Front half of a toy robot's pelvis, which carries both hips. Heights from the floor, depths ahead of the joint with the back half, mm.
- Back half: one central screw from behind, height 149.5; its edge can be shaped to suit.
- Hip stubs: Ø9, on one axis across the body, 6 deep, height 139.9. Their cranks start 12.9 from the centreline.
- Each stub has a Ø14 wheel, 6.6 to 10.2 from the centreline, and on it a lug 5 high and as wide as the wheel, reaching 10 ahead of the axis. The lug lies level, and rises 30°. Stop both ends, against 230 N down, 270 N up.
- A rocking arm, 3.2 thick, crosses both flanks at height 127.9. It turns 15° each way on an upright axis 3 deep, and tips 15° forward about the hips, where it turns only 7.5° each way; its hub ends at 124.8 and must not drop by 1.
- The trunk's lower edge falls 13° toward the front from 157.5. Its 1.5 thick lip slides in above that height, and is cut away 15.1 to each side of the centreline and 9.55 ahead of the joint.
- Two Ø1 wires leave beside each hip.
- 200,000 yearly.

The hips lie 6 mm ahead of the joint, so a plain half bearing won't do. I cut each flank open from the joint to the hip axis. The stubs are laid in from behind, and tongues on the back half close the 9.2 mm bores. That keeps the piece a straight-pull ABS moulding with 1.8 mm walls. The flanks stand 12.6 mm out, just inside the cranks.

The lugs decide the inside. Each meets two 2.4 mm shelves: one with its top at 137.3, the other with its underside at 147.1, where the lug's corner arrives at 30°. A bare shelf would bend under 230 N, so a 1.8 mm web props the lower one on the crotch and the upper one against the belt's lid.

The rocking arm passes through channels open to the joint. A central rib, its top at 124, lies under the hub and keeps it from dropping. Each pair of wires is laid into a 2 mm notch instead of being threaded. A tongue above the lid holds the trunk's lip.

The part in build123d (millimetres):

```python
"""Pelvis front. It faces -y; z is the height from the floor, and y = 0 the joint with the back half."""

import math
from bisect import bisect
from itertools import accumulate
from build123d import *

WALL = 1.8  # the shells' inside corners are left sharp
DRAFT, BOSS_DRAFT, PIN_DRAFT = 1, 0.8, 0.65
PLAY = 0.2  # running play of moulded bearings
SPIGOT = 0.8  # how far a screw boss enters the other shell
BIG = dict(d=2.6, long=8, pilot=2.0, boss=5.2, well=5.5, tube=7.9, floor=1.6)  # bosses for 2.6 x 8 tapping screws
SEAM_PIN, SEAM_BOSS = (1.6, 2), 3.6  # pins along the seams keep the shells flush
FAR_PLAY, SLOTTED_FROM = 0.3, 30  # for slotted sockets; this half has only pins
ROCKER_TURN = -7.5
CROUCH = 15  # the rocking arm's forward tip, which slants both thighs; the hips' height is worked out in that pose
HIP_Y = -6
THIGH, SHIN = 50, 90  # hip to knee, knee to floor
HIP_RATIO = 1.42  # the thighs' swing for each degree of the rocker
HIP = (CROUCH + HIP_RATIO * ROCKER_TURN, CROUCH - HIP_RATIO * ROCKER_TURN)
HIP_Z = SHIN + THIGH * math.cos(math.radians(HIP[0]))
KICK_RANGE = 30
ROCKER_RANGE = 15
WAIST_Z = 157.5
WAIST_DIP = 13
SHELF_T = 1.6  # room for the trunk's 1.5 thick lip
BELT_ROWS = [(146, 10, 15.5, 13.5, 2.6), (150.6, 28, 20.6, 18, 2.6), (152, 29.3, 21.2, 18.7, 2.6), (155, 29.5, 21.2, 18.7, 2.6), (161, 27, 19.6, 16.8, 2.6)]
PELVIS_X = 12.6
PELVIS_SIDE = [(-20, 158), (-19.5, 131, 10), (-9, 121.6, 12), (0, 121.3), (9, 121.6, 12), (17.5, 134, 12), (17.5, 158)]  # y, z
BUCKLE = [(-11, 149.5), (11, 149.5), (10, 137, 2), (6.5, 132, 2), (-6.5, 132, 2), (-10, 137, 2)]
WAIST_NECK, WAIST_TONGUE = (15, 9.5), 3  # half width and depth; what the torso's lip slides under
PELVIS_SCREW, PELVIS_PINS = (0, 149.5), [(-26.8, 153.8), (26.8, 153.8)]
WIRE_Z, WIRE_GAP, WIRE_NOTCH = 132.5, 2, 5.7  # an open notch that the motor wires are laid in, ahead of the hip
DETENT_D = 14
STUB_D = 9
STUB_WHEEL = 8.4
STUB_LUG = (5, 10)
STOP_T = 2.4
STOP_EDGE = 4  # the upper stop's free edge, ahead of the hip
ROCKER_Y = 3
ROCKER_ARM = 18
ROCKER_BAR = [(0, 3.8), (12.6, 2.9), (15.6, 2), (ROCKER_ARM, 2)]  # x, half width
ROCKER_TRACK = 124.1  # the rib that the hub's tip slides over
CHANNEL = [(-3, 124.6), (-10.4, 126.6), (-11.3, 127.6), (-11.3, 130.3)]  # in the pelvis's flanks, ahead of the seam: y, z
X, Y, Z = Vector(1, 0, 0), Vector(0, 1, 0), Vector(0, 0, 1)
FRONT = Plane.XZ
SIDE = Plane.YZ
FAR = 45


def tan(degrees):
    return math.tan(math.radians(degrees))


def polar(r, degrees, at=(0, 0)):
    return at[0] + r * math.cos(math.radians(degrees)), at[1] + r * math.sin(math.radians(degrees))


def bearing(a, b):
    return math.degrees(math.atan2(b[1] - a[1], b[0] - a[0]))


def rect(u0, u1, v0, v1, *radius):
    return [(u0, v0, *radius), (u1, v0, *radius), (u1, v1, *radius), (u0, v1, *radius)]


def outline(points, grow=0.0):
    """A closed wire through corners (u, v) or (u, v, radius), grown outward."""
    corners = [Vector(*p[:2]) for p in points]
    ring = list(zip(corners[-1:] + corners[:-1], corners, corners[1:] + corners[:1]))
    turn = math.copysign(1, sum(b.X * c.Y - c.X * b.Y for _, b, c in ring))
    bends = []
    for (a, b, c), point in zip(ring, points):
        come, go = (b - a).normalized(), (c - b).normalized()
        tip = b + (come + go).cross(Z) * (turn * grow / (1 + come.dot(go)))
        r = max(point[2] + math.copysign(1, come.cross(go).Z * turn) * grow, 0.15) if len(point) > 2 else 0
        half = math.acos(come.dot(go)) / 2
        bends.append((tip - come * r * math.tan(half), tip + (go - come).normalized() * (r / math.cos(half) - r), tip + go * r * math.tan(half)))
    edges = []
    for bend, following in zip(bends, bends[1:] + bends[:1]):
        edges += [Edge.make_three_point_arc(*bend)] if (bend[0] - bend[2]).length > 1e-6 else []
        edges.append(Edge.make_line(bend[2], following[0]))
    return Wire(edges)


def tiers(plane, points, levels, shape=outline):
    """An outline carried along the plane's normal through levels of (height, growth)."""
    return Solid.make_loft([plane.offset(h) * shape(points, grow) for h, grow in levels], ruled=True)


def slab(plane, points, start, end, draft=DRAFT, grow=0.0, shape=outline):
    """An outline extruded from start to end; it narrows by the draft, or widens if that is negative."""
    return tiers(plane, points, [(start, grow), (end, grow - abs(end - start) * tan(draft))], shape)


def turned(plane, at, profile, grow=0.0):
    """A profile of (radius, height) revolved about the plane's normal through a point."""
    return plane * Solid.revolve(Plane.XZ * Face(outline(profile, grow)), 360, Axis.Z).rotate(Axis.Z, 37).translate((*at, 0))


def peg(plane, at, d, start, end, draft=0.0):
    """A round from start to end, d across at its start; it narrows by the draft, or widens if that is negative."""
    return turned(plane, at, [(0, start), (d / 2, start), (d / 2 - abs(end - start) * tan(draft), end), (0, end)])


def section(row, axes, lean, base):
    """Half an outline across a shell: from lo to hi along the parting, high out of it; fullness 2 is an ellipse, 4 nearly square."""
    at, lo, hi, high, n_lo, n_hi = row
    middle, half, lean = (lo + hi) / 2, (hi - lo) / 2, min(lean * high, 0.3 * (hi - lo))
    fine = []
    for k in range(201):
        c, s, n = math.cos(k * math.pi / 200), math.sin(k * math.pi / 200) * (k < 200), n_hi if k < 100 else n_lo
        fine.append((middle + (half - lean * s ** (2 / n)) * math.copysign(abs(c) ** (2 / n), c), base + (high - base) * s ** (2 / n)))
    run = [0, *accumulate(math.dist(a, b) for a, b in zip(fine, fine[1:]))]
    spots = [(bisect(run, s := run[-1] * k / 16) - 1, s) for k in range(1, 16)]
    flat = [fine[0], *([p + (q - p) * (s - run[i]) / (run[i + 1] - run[i]) for p, q in zip(fine[i], fine[i + 1])] for i, s in spots), fine[-1]]
    points = [axes[0] * at + axes[1] * u + axes[2] * v for u, v in flat]
    ways = [(axes[2] * way * high - axes[1] * lean).normalized() * (run[-1] / 16) for way in (1, -1)]
    return Wire([Edge.make_spline(points, ways, parameters=list(range(17)), scale=False), Edge.make_line(points[-1], points[0])])


def rounded(row, depth, dome):
    """Rows that close a shell's end over depth, as a dome or as a barrel."""
    at, lo, hi, high, *fullness = row
    middle = (lo + hi) / 2
    shares = (1, 0.99, 0.97, 0.93, 0.87, 0.8, 0.7, 0.6, 0.5, 0.4, 0.3, 0.2, 0.12)
    return [(at - depth * (1 - math.sqrt(1 - f * f)), middle + (lo - middle) * f**dome, middle + (hi - middle) * f**dome, high * f, *fullness) for f in shares]


def even(rows, count):
    """Rows at even steps, on curves that pass through the given ones without overshooting."""
    steps = [math.hypot(b[0] - a[0], max(abs(v - u) for u, v in zip(a[1:4], b[1:4]))) for a, b in zip(rows, rows[1:])]
    rates = [[(v - u) / h for u, v in zip(a, b)] for a, b, h in zip(rows, rows[1:], steps)]
    slopes = [rates[0], *([2 * p * q / (p + q) if p * q > 0 else 0 for p, q in zip(a, b)] for a, b in zip(rates, rates[1:])), rates[-1]]
    out = []
    for i in range(count):
        s, k = i * sum(steps) / (count - 1), 0
        while k < len(steps) - 1 and s > steps[k]:
            s, k = s - steps[k], k + 1
        t, h = s / steps[k], steps[k]
        out.append([(1 + 2 * t) * (1 - t) ** 2 * a + t * (1 - t) ** 2 * h * p + t * t * (3 - 2 * t) * b + t * t * (t - 1) * h * q for a, b, p, q in zip(rows[k], rows[k + 1], slopes[k], slopes[k + 1])])
    return out


def half(rows, axes, grow=0.0, past=0.0, end=None, count=0):
    """One half of a sculpted body through rows (place, lo, hi, high, fullness) along axes[0]; axes[2] points out of the parting.
    grow offsets its surface; a room reaches past the parting; end = (depth, dome) rounds the last row off; without a count of sections the rows are creases."""
    rows = [(*r[:4], *(r[4] if isinstance(r[4], tuple) else (r[4], r[4]))) for r in rows]
    near = lambda rows, k: (rows[max(k - 1, 0)], rows[min(k + 1, len(rows) - 1)])
    steep = lambda a, b, i: math.hypot(1, (b[i] - a[i]) / (b[0] - a[0]))
    rows = [(r[0], *(r[i] + way * grow * steep(*near(rows, k), i) for i, way in ((1, -1), (2, 1), (3, 1))), *r[4:]) for k, r in enumerate(rows)]
    if end:
        rows = rows[:-1] + rounded((rows[-1][0] + grow, *rows[-1][1:]), end[0] + grow, end[1])
    rows = even(rows, count) if count else rows
    return Solid.make_loft([section(r, axes, tan(1.5) * min(steep(*near(rows, k), 2), 4), -past) for k, r in enumerate(rows)], ruled=not count)


def common(a, *others):
    """What lies within all of the bodies."""
    for other in others:
        a = Compound(list(a.intersect(other)))
    return a


def cut(*bodies):
    add(bodies, mode=Mode.SUBTRACT)


def hollow(room, *standing):
    """Cores the piece out, leaving the bosses and ribs that stand in the room."""
    cut(room.cut(*standing) if standing else room)


def tube(plane, at, d, bore, start, end, draft=BOSS_DRAFT):
    """A cored boss that thickens from its free end at start."""
    long = abs(end - start)
    return turned(plane, at, [(bore / 2, start), (d / 2, start), (d / 2 + long * tan(draft), end), (bore / 2 - long * tan(PIN_DRAFT), end)])


def rib(plane, points, start, end):
    """A rib that thickens from its free edge at start."""
    return slab(plane, points, start, end, -BOSS_DRAFT)


def post(plane, at, size, side, level=0.0):
    """The boss that a screw bites into, from its free end at level out to the shell on that side."""
    return tube(plane, at, size["boss"], size["pilot"], level, side * FAR)


def spigots(plane, places, size, side, level=0.0):
    """Lengthens the posts into the other shell, and clears their pilot holes."""
    add([peg(plane, at, size["boss"] - 0.1, level - side * SPIGOT, level + side * 0.5, -DRAFT) for at in places])
    cut(*[peg(plane, at, size["pilot"] + 0.08, level - side * 2, level + side * (size["long"] - size["floor"]), PIN_DRAFT) for at in places])


def seam_bosses(plane, places, side):
    """They thicken the wall for the seam's pins and sockets."""
    return [peg(plane, at, SEAM_BOSS, 0, side * FAR, -BOSS_DRAFT) for at in places]


def seam_socket(plane, at, side, datum):
    """Far from the datum that locates the shells, it is a slot that points there."""
    d, deep = SEAM_PIN[0] + 0.1, side * (SEAM_PIN[1] + 0.4)
    if not datum or math.dist(at, datum) < SLOTTED_FROM:
        return peg(plane, at, d, -side, deep)
    with BuildSketch(plane.offset(-side), mode=Mode.PRIVATE) as slot:
        with Locations(at):
            SlotOverall(d + FAR_PLAY, d, bearing(at, datum))
    return Solid.extrude(slot.sketch.face(), plane.z_dir * (deep + side))


def seam_pins(plane, places, side, pins, datum=None):
    """Pins with a lead-in on one shell of a pair, sockets in the other."""
    r, long = SEAM_PIN[0] / 2, SEAM_PIN[1]
    if pins:
        add([turned(plane, at, [(0, side * 0.5), (r, side * 0.5), (r, side * (0.4 - long)), (r - 0.3, -side * long), (0, -side * long)]) for at in places])
    else:
        cut(*[seam_socket(plane, at, side, datum) for at in places])


def reach(grow):
    """Rooms run 1 past the parting."""
    return 1.0 if grow <= -1 else 0.0


def waist(side, up, level=WAIST_Z):
    """All that lies above (up = 1) or below the waist seam, which dips toward the front."""
    fall = tan(WAIST_DIP if side > 0 else DRAFT)
    return slab(SIDE, [(side * 2, level + 2 * fall), (-side * 30, level - 30 * fall), (-side * 30, level + up * 20), (side * 2, level + up * 20)], -FAR, FAR, 0)


def crotch(side, grow=0.0):
    block = tiers(SIDE, PELVIS_SIDE, [(-14, grow - 3.4), (-9, grow - 0.5), (9, grow - 0.5), (14, grow - 3.4)])
    return common(block, slab(FRONT, rect(-PELVIS_X, PELVIS_X, 115, 160), -side * reach(grow), 25 * side, grow=grow))


def pelvis_body(side, grow=0.0):
    rows = [(z, -w, w, front if side > 0 else back, n) for z, w, front, back, n in BELT_ROWS]
    belt = half(rows, (Z, X, -Y * side), grow, reach(grow)).fuse(crotch(side, grow)).cut(waist(side, 1, WAIST_Z + grow))
    return belt.fuse(slab(FRONT, rect(-WAIST_NECK[0], WAIST_NECK[0], 151, WAIST_Z + 2 * SHELF_T + 0.5 - 3 * grow), -side * reach(grow), side * (WAIST_NECK[1] + grow), grow=grow))


HIP_AT = (HIP_Y, HIP_Z)


def channel():
    """The rocker's way through the flanks; its rear end, in the back half, stops the stride."""
    (along, half_width), (_, floor), (_, top) = ROCKER_BAR[1], CHANNEL[0], CHANNEL[-1]
    end = HIP_Y + ROCKER_Y + polar(along, ROCKER_RANGE)[1] + polar(half_width, ROCKER_RANGE)[0] + 0.02
    corners = [(end, floor + 0.1), (0, floor - 0.05), *CHANNEL, (0, top + 0.15), (end, top)]
    return [slab(SIDE, corners, s * 7, s * 14, 0) for s in (-1, 1)]


def pelvis_shell(side, *standing):
    tongue = WAIST_Z + 0.2 + SHELF_T
    add([pelvis_body(side), slab(FRONT, rect(1 - WAIST_NECK[0], WAIST_NECK[0] - 1, tongue, tongue + SHELF_T - 0.2), side * (WAIST_NECK[1] - 1), side * (WAIST_NECK[1] + WAIST_TONGUE))])
    hollow(pelvis_body(side, -WALL), *seam_bosses(FRONT, PELVIS_PINS, side), *standing)
    seam_pins(FRONT, PELVIS_PINS, side, side > 0)
    cut(*channel())


def hip_bore():
    return peg(SIDE, HIP_AT, STUB_D + PLAY, -14, 14)


wide, long = STUB_LUG
low, high, clear = HIP_Z - wide / 2 - 0.05, HIP_Z + polar(long, KICK_RANGE)[1] + polar(wide / 2, KICK_RANGE)[0] + 0.05, DETENT_D / 2 + 0.4
inner, web = STUB_WHEEL - 2, STUB_WHEEL - 0.2
lower = ((14, (low - STOP_T, low), clear), (web, (125, low - 1), clear))  # it stands on a web
upper = ((14, (high, high + STOP_T), STOP_EDGE), (web, (high + 1, WAIST_Z), STOP_EDGE))  # a web braces it against the belt's lid
stops = [rib(FRONT, rect(s * inner, s * out, *span), edge - HIP_Y, 25) for s in (-1, 1) for out, span, edge in lower + upper]
with BuildPart() as pelvis:
    add(common(crotch(1, 0.9), slab(FRONT, BUCKLE, 16, 23, 6)))
    pelvis_shell(1, post(FRONT, PELVIS_SCREW, BIG, 1), rib(FRONT, rect(-1.6, 1.6, 120, ROCKER_TRACK - 0.1), 0, 14), *stops)
    spigots(FRONT, [PELVIS_SCREW], BIG, 1)
    cut(hip_bore(), *[slab(FRONT, rect(s * 9, s * 14, CHANNEL[-1][1] - 1, HIP_Z + (STUB_D + PLAY) / 2 + 0.15), -1, -HIP_Y, 1.2) for s in (-1, 1)])  # the way in for a stub, which a tongue of the back closes
    cut(*[slab(FRONT, rect(s * 9, s * 14, WIRE_Z - WIRE_GAP / 2, WIRE_Z + WIRE_GAP / 2), -HIP_Y - 1, WIRE_NOTCH - HIP_Y) for s in (-1, 1)])

result = pelvis.part
```
